Each end of a robot's lift shaft runs in a 6002 ball bearing (15 x 32 x 9), which needs a support on the plate below. The shaft's axis is 38 above that plate. Two pins stand 6 out of the plate, 15 to each side of the axis, and two M6 threads lie 31 to each side, all in one plane 3.5 inboard of the bearing's middle. One pin is round, 4 mm; the other is a diamond pin with a 3.96 head, which takes up 0.14 either way in the distance of the holes. A belt pulley sits just outboard: its hub starts 6 from the bearing's middle and its belt pulls 24 from it. With the lift at its peak the belt pulls straight up with about 1,000 N, so the bearing pulls on the support with about 1,100 N. Shaft and bearing go in from the pulley's side. Eighty a year, indoors under a cover.

The pull is upward, so the support hangs on its two screws and its place is held by the pins. It is milled from aluminium plate 16 thick: one outline, then the bearing seat from the outboard face, so seat and face are square to each other.

The seat is 31.98 across for a press fit and 9 deep. Behind it a 28 bore leaves a 2 mm shoulder for the outer ring. The body is 42 wide, with 5 of metal beside the bearing and 7 beside the bore. That makes 2 x (5 x 9 + 7 x 7) = 188 mm², or 6 MPa at 1,100 N.

The foot spreads to 78 and is 10 thick, with 6.6 holes for the screws. Two blind reamed holes, 4.02 across and 8 deep, slip over the pins. The outboard face stops 1.5 short of the pulley's hub.

The part in build123d (millimetres):

```python
"""Pedestal. The origin is on the shaft's axis, in the inboard face; z runs outboard and y up, so the plate's top is at y = -38."""

from build123d import *

CLEAR = {3: 3.4, 4: 4.5, 5: 5.5, 6: 6.6, 8: 9}  # ISO 273 medium
LEAD_IN = 0.5
DOWEL_SLIP = 4.02
DOWEL_DEPTH = 8
SIDES = (1, -1)
X, Y, Z = Vector(1, 0, 0), Vector(0, 1, 0), Vector(0, 0, 1)
BASE_TOP = 383
SHAFT_Z = BASE_TOP + 38
BEARING, BEARING_SEAT = (15, 32, 9), 31.98  # 6002; N7
PEDESTAL_T, PEDESTAL_BOLTS, PEDESTAL_FOOT, PEDESTAL_BORE = 16, 62, 10, 28
PEDESTAL_DOWELS = 30


def aim(point, axis=Z, across=None):
    """The place at point whose z runs along axis."""
    return Plane(origin=point, z_dir=axis, x_dir=across).location


def outline(*corners):
    """A closed outline through (u, v) or (u, v, corner radius)."""
    points = [c[:2] for c in corners]
    turn = sum(a[0] * b[1] - a[1] * b[0] for a, b in zip(points, points[1:] + points[:1]))
    with BuildSketch() as shape:
        Polygon(*(points if turn > 0 else points[::-1]), align=None)
        for u, v, radius in (c for c in corners if len(c) > 2):
            fillet(shape.vertices().sort_by_distance((u, v, 0))[0], radius)
    return shape.sketch


def symmetric(*corners):
    """An outline from the corners of its right half."""
    return outline(*corners, *[(-c[0], *c[1:]) for c in corners[::-1]])


def prism(sketch, axis, start, end):
    """The sketch drawn out along X (sketch in y, z), Y (x, z) or Z (x, y)."""
    plane = Plane.YZ.offset(start) if axis == X else Plane.XZ.offset(-start) if axis == Y else Plane.XY.offset(start)
    with BuildPart() as solid:
        extrude(plane * sketch, amount=end - start, dir=axis)
    return solid.part


def boss(d, length, axis, *points, mode=Mode.ADD):
    """Adds a cylinder from each point along axis to the part being built."""
    add([Solid.make_cylinder(d / 2, length, Plane(origin=p, z_dir=axis)) for p in points], mode=mode)


def drill(d, depth, axis, *points):
    boss(d, depth, axis, *points, mode=Mode.SUBTRACT)


def seat(d, depth, axis, *points):
    """A fitted bore with its lead-in."""
    drill(d, depth, axis, *points)
    add([Solid.make_cone(d / 2 + LEAD_IN, d / 2 - LEAD_IN, 2 * LEAD_IN, Plane(origin=p, z_dir=axis)) for p in points], mode=Mode.SUBTRACT)


def dowel_holes(axis, *points):
    """Blind and reamed."""
    r = DOWEL_SLIP / 2
    cut(*[aim(p, axis) * turned((0, 0), (r, 0), (r, DOWEL_DEPTH), (0, DOWEL_DEPTH + 0.6 * r)) for p in points])


def cut(*tools):
    add(list(tools), mode=Mode.SUBTRACT)


def turned(*corners):
    """A body of revolution about z through (radius, z) corners."""
    with BuildPart() as solid:
        revolve(Plane.XZ * outline(*corners), Axis.Z)
    return solid.part


def pedestal_outline():
    foot = BASE_TOP - SHAFT_Z
    return symmetric((PEDESTAL_BOLTS / 2 + 8, foot, 1), (PEDESTAL_BOLTS / 2 + 8, foot + PEDESTAL_FOOT, 2), (21, foot + PEDESTAL_FOOT, 5), (21, 21, 18))


with BuildPart() as pedestal:
    add(prism(pedestal_outline(), Z, 0, PEDESTAL_T))
    drill(PEDESTAL_BORE, PEDESTAL_T, Z, (0, 0, 0))
    seat(BEARING_SEAT, BEARING[2], -Z, (0, 0, PEDESTAL_T))  # N7 seat of the 6002 bearing
    drill(CLEAR[6], PEDESTAL_FOOT, Y, *[(s * PEDESTAL_BOLTS / 2, BASE_TOP - SHAFT_Z, PEDESTAL_T / 2) for s in SIDES])
    dowel_holes(Y, *[(s * PEDESTAL_DOWELS / 2, BASE_TOP - SHAFT_Z, PEDESTAL_T / 2) for s in SIDES])

result = pedestal.part
```
